Two of these arms locate a mower's cutting deck, one at each side; that makes 400 a year. Each is fixed to a 30 mm steel tube that swings through 38 degrees, and carries the deck on a 10 mm pin, 125 mm from the tube's axis. The pin runs in a flanged bush, 12 mm outside and 7 mm long, including a flange 18 mm across and 1 mm thick. On a steep bank the deck pushes 175 N sideways on the pin, and twice that in a jolt. If the deck runs into a stump in line with one arm, both tracks pull on that arm, with up to 2,440 N along it. Wet grass and grit are everywhere.

The side push decides the thickness, since it bends the arm its weak way. At the tube's edge, 110 mm from the pin, 175 N gives 19 N m. On a section of 42 x 6 mm that is 76 MPa, or about 150 MPa in a jolt. In 4 mm plate the jolt would reach 340 MPa, close to the yield of S355. So the arm is 6 mm S355, laser-cut flat and welded to the tube. Six millimetres also matches the length of the bush behind its flange.

The hub has a radius of 22 mm, which leaves a ring of 6.9 mm round the tube for the weld. The arm tapers to a radius of 15 mm at the pin. There 18 x 6 mm of steel stands beside the bush, and 2,440 N is only 23 MPa. The bush's seat is reamed after welding, in line with the opposite arm.

The part in FreeCAD (millimetres):

```python
"""Lift arm. Two of them, one at each side, place the deck; the origin is on the tube's axis."""

import math
import FreeCAD as App
import Part
from FreeCAD import Vector

LIFT_TUBE = 30
ARM_L = 125
ARM_T = 6
ARM_HUB_R = 22
ARM_END_R = 15
PIN_BUSH = (12, 7, 18, 1)


def polar(length, angle, start=(0, 0)):
    return start[0] + length * math.cos(math.radians(angle)), start[1] + length * math.sin(math.radians(angle))


length = ARM_L
end_r = ARM_END_R
t = ARM_T

slant = math.degrees(math.acos((ARM_HUB_R - end_r) / length))
hub, end = polar(ARM_HUB_R, slant), polar(end_r, slant, (length, 0))

hub_top, hub_bottom = Vector(hub[0], hub[1], -t / 2), Vector(hub[0], -hub[1], -t / 2)
end_top, end_bottom = Vector(end[0], end[1], -t / 2), Vector(end[0], -end[1], -t / 2)
outline = Part.Wire([
    Part.LineSegment(hub_top, end_top).toShape(),
    Part.Arc(end_top, Vector(length + end_r, 0, -t / 2), end_bottom).toShape(),
    Part.LineSegment(end_bottom, hub_bottom).toShape(),
    Part.Arc(hub_bottom, Vector(-ARM_HUB_R, 0, -t / 2), hub_top).toShape(),
])
plate = Part.Face(outline).extrude(Vector(0, 0, t))

bore = Part.makeCylinder(LIFT_TUBE / 2 + 0.1, t + 2, Vector(0, 0, -t / 2 - 1))
eye = Part.makeCylinder(PIN_BUSH[0] / 2, t + 2, Vector(length, 0, -t / 2 - 1))
plate = plate.cut(bore).cut(eye)

result = plate
Part.show(result)
```
